When a breaker pole opens under fault, its arc must be pulled off the contacts, split and cooled. Six identical plates per pole do this, stacked at 4.2 mm pitch between two insulating cheeks.

The cheeks are 1 mm thick with inner faces 16 mm apart. Take y = 0 at the stack's contact end; it may run back to 28.7 mm. The moving contact is 4 mm wide, rises through the stack on the centreline and reaches y = 10.5. Ribs in the case stand 0.2 mm outside the cheeks up to y = 8.5 and from y = 25.5. Between them there is 4 mm of room outside each cheek. The plates must also hold the cheeks together. Fault current is 5 kA. At 1.8 million a year, scrap and handling count.

The plate must be magnetic to draw the arc in, so it is DC01 steel, blanked 1.2 mm thick and zinc plated. At 4.2 mm pitch that leaves 3 mm of air between plates.

A notch 9 mm wide gives the moving contact 2.5 mm on each side and keeps that width to about y = 10.5, as far as the contact reaches. It then narrows to 3 mm and ends at y = 22.5, leading the arc away from the contacts into the steel.

Two tabs a side, 3.5 mm wide at y = 12 and 22, pass through the cheeks. Spreading their ends to 4.3 mm locks the stack without rivets. The spread heads stand 0.5 mm proud and lie between the case's ribs. The plate is symmetrical about its centreline, so it can go in either face up.

The model, in FreeCAD:

```python
"""Arc plate. Its tabs pass through the cheeks and are spread."""

import math

import FreeCAD as App
import Part
from FreeCAD import Vector

FIBRE = 1
CHUTE_L = 28.5
CHUTE_W = 16
PLATE_T = 1.2
TABS = (12, 22)
TAB_L = 3.5
HEAD_H = 0.5


def outline(corners, r):
    """A blank through corners (u, v) of radius r, or (u, v, own radius)."""
    points = [Vector(c[0], c[1], 0) for c in corners]
    radii = [(*c, r)[2] for c in corners]
    ends, arcs = [], []
    for i, p in enumerate(points):
        if not radii[i]:
            ends.append((p, p))
            arcs.append(None)
            continue
        back = (points[i - 1] - p).normalize()
        ahead = (points[(i + 1) % len(points)] - p).normalize()
        angle = back.getAngle(ahead) / 2
        setback = radii[i] / math.tan(angle)
        start, end = p + back * setback, p + ahead * setback
        middle = p + (back + ahead).normalize() * (radii[i] / math.sin(angle) - radii[i])
        ends.append((start, end))
        arcs.append(Part.Arc(start, middle, end).toShape())

    edges = []
    for i, arc in enumerate(arcs):
        edges.append(Part.LineSegment(ends[i - 1][1], ends[i][0]).toShape())
        if arc:
            edges.append(arc)
    return Part.Face(Part.Wire(edges))


blank = False

x, out, tab, spread = CHUTE_W / 2, CHUTE_W / 2 + FIBRE, TAB_L / 2, TAB_L / 2 + 0.4
edge = [(x, tab, 0), (out + HEAD_H * spread / tab, tab, 0.3)] if blank else [(x, tab, 0), (out, tab, 0), (out, spread, 0), (out + HEAD_H, spread, 0.3)]
half = [(1.5, 22.5, 1.4), (1.5, 17.5, 2), (4.5, 11, 3), (4.5, 0), (x, 0), *[(u, y - s * v, r) for y in TABS for s in (1, -1) for u, v, r in edge[::s]], (x, CHUTE_L)]
plate = outline(half + [(-u, *rest) for u, *rest in half[::-1]], 1).extrude(Vector(0, 0, PLATE_T))

result = plate
Part.show(result)
```
